Two of these posts, 3,000 a year, carry the sliding latch of a photoresist pump's filter dock. Each hangs from a 1.5 mm stainless sheet with a 3 mm hole, countersunk at 90° to 5 mm on the outer face, which has to stay smooth because gloved fingers work there; measured from that face, the latch's 4.3 mm bore comes to rest at 14 mm, in a seat 5.5 mm wide, and lifts 3 mm from there against a spring of 4.2 mm bore. Spring and latch are put on from the free end and must be kept on, against a hand that may push the latch home with 50 N, 25 N on each post, with solvent vapour about.

The post has to be flush at one end and open at the other until spring and latch are on. I turn it with a 3 mm tenon, which is riveted into the sheet's countersink and leaves nothing for a glove to catch. 304 suits this: it spreads under the rivet tool without splitting, and it doesn't rust.

The shank is 4 mm across, 0.1 mm clear of the spring all round and 0.15 mm clear of the latch's bore. Its shoulder bears on the sheet's underside, and its end lies 14 mm from the outer face, just where the latch should rest.

That end is tapped M2.5, 7.5 mm deep. A screw with a 5 mm head closes it: too wide for the 4.3 mm bore, it stops the latch, and it can be removed to change the spring. The tenon is the weakest section, and 25 N stresses it with 25/7.1 = 3.5 MPa.

CAD program (FreeCAD, mm):

```python
"""Latch guide, drawn as riveted flush in the sheet. Its tenon is turned straight, 3 mm across and 2.3 mm long, to fill the countersink."""

import FreeCAD as App
import Part
from FreeCAD import Vector

Z = Vector(0, 0, 1)
PITCH = {2: 0.4, 2.5: 0.45, 3: 0.5, 4: 0.7, 5: 0.8, 6: 1, 8: 1, 10: 1, 11.11: 1.27, 12: 1.5, 16: 1.5, 30: 1, 32: 1}  # fine from M8 on; 11.11 is 7/16-20 UNF
DEPTH = {2: 4, 2.5: 7.5, 3: 6, 4: 7.5, 5: 5.5}  # of blind threads
BRACKET_T = 1.5
GUIDE_L = 14
GUIDE_D, GUIDE_TENON, GUIDE_HEAD, GUIDE_THREAD = 4, 3, 5, 2.5


def drill(mouth, way, d, depth):
    """A drilled hole with its point."""
    hole = Part.makeCylinder(d / 2, depth, mouth, way)
    point = Part.makeCone(d / 2, 0, 0.3 * d, mouth + way * depth, way)
    return hole.fuse(point)


def tap(mouth, way, d):
    """A blind tapped hole, as a rule drilled three pitches deeper."""
    depth = DEPTH[d]
    hole = drill(mouth, way, d - PITCH[d], depth + 3 * PITCH[d])
    return hole.fuse(Part.makeCylinder(d / 2, depth, mouth, way))


def guide_post(tenon):
    """The latch slides on it; z = 0 is the sheet's outer face, and the post hangs down along z."""
    post = Part.makeCylinder(GUIDE_D / 2, GUIDE_L - BRACKET_T, Vector(0, 0, BRACKET_T))
    post = post.fuse(tenon)
    return post.cut(tap(Vector(0, 0, GUIDE_L), -Z, GUIDE_THREAD)).removeSplitter()


r, head = GUIDE_TENON / 2, GUIDE_HEAD / 2

tenon = Part.makeCone(head, r, head - r).fuse(
    Part.makeCylinder(r, BRACKET_T - (head - r), Vector(0, 0, head - r))
)

result = guide_post(tenon)
Part.show(result)
```
